On top of a welded box beam, 50 mm wide with 7 mm corner radii and a 5 mm wall, runs a linear guide rail 20 mm wide and 2,400 mm long. Design the strip between them that gives the rail's screws their thread. These are M5 at 60 mm pitch, the first 30 mm from the end. A levelling bed of poured resin, 30 mm wide and 4 mm thick, lies between strip and rail, and the screws reach 7 mm below that bed. Each of the two carriages on a rail presses down with up to 0.75 kN or pulls up with 0.2 kN. Ten strips a year.

Flat bar of 30 x 8 mm does this with almost no work. The beam's flat top is 50 - 2 x 7 = 36 mm wide, so a 30 mm strip stays off the corner radii and leaves 3 mm on each side for the weld. It also matches the bed's width.

The thickness follows from the screws: they enter 7 mm, and 8 mm holds all of that thread. The beam's own wall would hold only 5 mm. Forty M5 holes go right through at 60 mm pitch. They are drilled and tapped after welding, so that shrinkage doesn't shift the pitch. Drill and tap go on through the beam's wall: if the holes ended on it, the tap's lead of about 2 mm would leave only 6 mm of full thread, and the screws would jam before they clamp the rail.

The resin makes the level surface, so the strip isn't machined. Bright S235 bar is sawn to 2,400 mm and masked when the frame is painted, because the resin has to grip bare steel.

The part in build123d (millimetres):

```python
"""Rail pad."""

from build123d import *

PAD_W = 30
PAD_T = 8
RAIL_L = 2400
RAIL_PITCH = 60
RAIL_HOLES = [RAIL_PITCH * (k + 0.5) - RAIL_L / 2 for k in range(RAIL_L // RAIL_PITCH)]
X, Y, Z = Vector(1, 0, 0), Vector(0, 1, 0), Vector(0, 0, 1)
CUT = Mode.SUBTRACT
LOW = (Align.CENTER, Align.CENTER, Align.MIN)


def facing(spots, way):
    """Places at the spots, each with its z axis along way."""
    return [Location(Plane(spot, x_dir=Y if abs(way.X) > 0.9 else X, z_dir=way)) for spot in spots]


def pair(pitch, middle=0):
    return (middle - pitch / 2, middle + pitch / 2)


def block(x, y, z, mode=Mode.ADD):
    """A box; each size is (from, to), or a width about zero."""
    spans = [sorted(s) if isinstance(s, tuple) else pair(s) for s in (x, y, z)]
    with Locations(tuple((a + b) / 2 for a, b in spans)):
        Box(*(b - a for a, b in spans), mode=mode)


def bosses(spots, way, d, length, mode=Mode.ADD):
    with Locations(*facing(spots, way)):
        Cylinder(d / 2, length, align=LOW, mode=mode)


def holes(spots, way, d, depth):
    bosses(spots, way, d, depth, CUT)


with BuildPart() as part:
    block(PAD_W, RAIL_L, (0, PAD_T))
    holes([(0, y, PAD_T) for y in RAIL_HOLES], -Z, 5, PAD_T)

result = part.part
```
